- Joins a steering fin to its oil-filled drive; 20 a year.
- Datum: the drive's flange face, outward positive.
- The fin has a 22 mm square socket from 91 to 198 mm. It must not slide off.
- Two tapered roller bearings, 30 mm bore and 17 wide, lie from −15 to 2 mm and from −55 to −38 mm, preloaded toward each other.
- An encoder's magnet ring, 36 mm bore, sits between them from −34 to −22 mm.
- A lip seal runs on 30 mm diameter from 6 to 16 mm.
- The reducer drives through a hexagon socket, 26 mm across flats, from −57 to −85 mm.
- Worst load: 1.3 kN square to the fin, 218 mm out, with 160 N·m of torque. Travel is 25° each way.
- The outer end stands in sea water, the inner in oil.

Bending and torque together decide this shaft. Just outside the seal, where it steps from 30 to 29 mm, the fin's load gives 1.3 kN × 197 mm = 256 N·m, or 107 MPa. With 33 MPa of shear from the torque the combined stress is 122 MPa. Stainless 316 yields at about 205. Sea water can pit it under the seal, so it must be inspected there.

One piece is turned from both ends, with a 36 mm collar in the middle. The collar's two faces stop the bearings, and its outside carries the magnet ring. Bearing and seal seats are ground. The step at 21 mm is only 0.5 mm high, but a sharp edge there can cut the seal's lip as it slides over. So the step is a taper of 15° to the axis, 1.9 mm long, which ends 3 mm short of the seal. The edges of the square further out are sharp, so the seal must go on over a thin sleeve that covers them.

The outer 110 mm is milled to a square, 21.8 mm across, which turns the fin without a key. Its root is the weakest section: 104 MPa of bending and 74 MPa of shear make 165 MPa combined. A reamed 6 mm hole, 170 mm out, takes a pin that keeps the fin on. The inner end is a hexagon, 25.96 mm across flats, which slides into the reducer at assembly; its small play is the price.

CAD program (FreeCAD, mm):

```python
"""Fin shaft."""

import math
import FreeCAD as App
import Part
from FreeCAD import Vector

SHIM = 1                                       # nominal; each bearing pair is measured and shimmed to its preload
SEAT_FIT = 0.012
BOND_FIT = 0.025
OUTPUT_BEARING = (30, 55, 17)
OUTPUT_BEARINGS = (-15, -55)
MAGNET_RING = (36, 44, -34, -22)
OUTPUT_STUB = 29
HEXAGON = 26
FIN_SEAT = 275
SQUARE, STOCK_FROM, STOCK_TO, FIN_PIN, FIN_PIN_R = 22, 355, 465, 6, 445      # STOCK_FROM, STOCK_TO and FIN_PIN_R, like FIN_SEAT, are from the hull's axis; the flange is at FIN_SEAT
EDGE = 0.5

PILOT = 16
REDUCER_FACE = OUTPUT_BEARINGS[1] - SHIM


def cut_flats(shaft, x, end, to, angles):
    """On a shaft's end, from one height to the other: their distance from the axis, and the angles that they face."""
    length = end - to + math.copysign(10, end - to)
    box = Part.makeBox(40, 40, abs(length), Vector(x, -20, min(to, to + length)))
    return shaft.cut([box.rotated(Vector(0, 0, 0), Vector(0, 0, 1), angle) for angle in angles])


SLIP = 0.02                                    # off each flat
OUTPUT_HEXAGON = (HEXAGON / 2 - SLIP, REDUCER_FACE - 28, REDUCER_FACE - 1, range(30, 360, 60))
OUTPUT_SEAT = OUTPUT_BEARING[0] + SEAT_FIT
SEAL_LEAD = 15                                 # degrees to the axis; the seal's lip slides up this taper onto its seat


def output_shaft(tip, shoulder, end):
    """With a lead-in chamfer on every square outside edge, except on steps too low to hold it."""
    top, bottom = OUTPUT_BEARINGS[0], OUTPUT_BEARINGS[1] + OUTPUT_BEARING[2]
    seat = shoulder - (OUTPUT_SEAT - OUTPUT_STUB) / 2 / math.tan(math.radians(SEAL_LEAD))      # where the taper ends
    stub_r = OUTPUT_STUB / 2
    seat_r = OUTPUT_SEAT / 2
    collar_r = MAGNET_RING[0] / 2 - BOND_FIT
    profile = [
        (0, tip), (stub_r - EDGE, tip), (stub_r, tip - EDGE), (stub_r, shoulder),
        (seat_r, seat), (seat_r, top),
        (collar_r - EDGE, top), (collar_r, top - EDGE),
        (collar_r, bottom + EDGE), (collar_r - EDGE, bottom),
        (seat_r, bottom), (seat_r, REDUCER_FACE),
        (stub_r, REDUCER_FACE), (stub_r, end + EDGE), (stub_r - EDGE, end), (0, end),
    ]
    points = [Vector(r, 0, z) for r, z in profile]
    section = Part.Face(Part.makePolygon(points + points[:1]))
    return section.revolve(Vector(0, 0, 0), Vector(0, 0, 1), 360)


FIN_SQUARE = (SQUARE / 2 - 0.1, STOCK_TO - FIN_SEAT, STOCK_FROM - FIN_SEAT, range(0, 360, 90))

blank = output_shaft(FIN_SQUARE[1], PILOT + 5, OUTPUT_HEXAGON[1])
blank = cut_flats(blank, *OUTPUT_HEXAGON)
blank = cut_flats(blank, *FIN_SQUARE)

depth = SQUARE + 1
pin_hole = Part.makeCylinder(FIN_PIN / 2, depth + 1, Vector(0, FIN_SQUARE[0] - depth, FIN_PIN_R - FIN_SEAT), Vector(0, 1, 0))

result = blank.cut(pin_hole).removeSplitter()
Part.show(result)
```
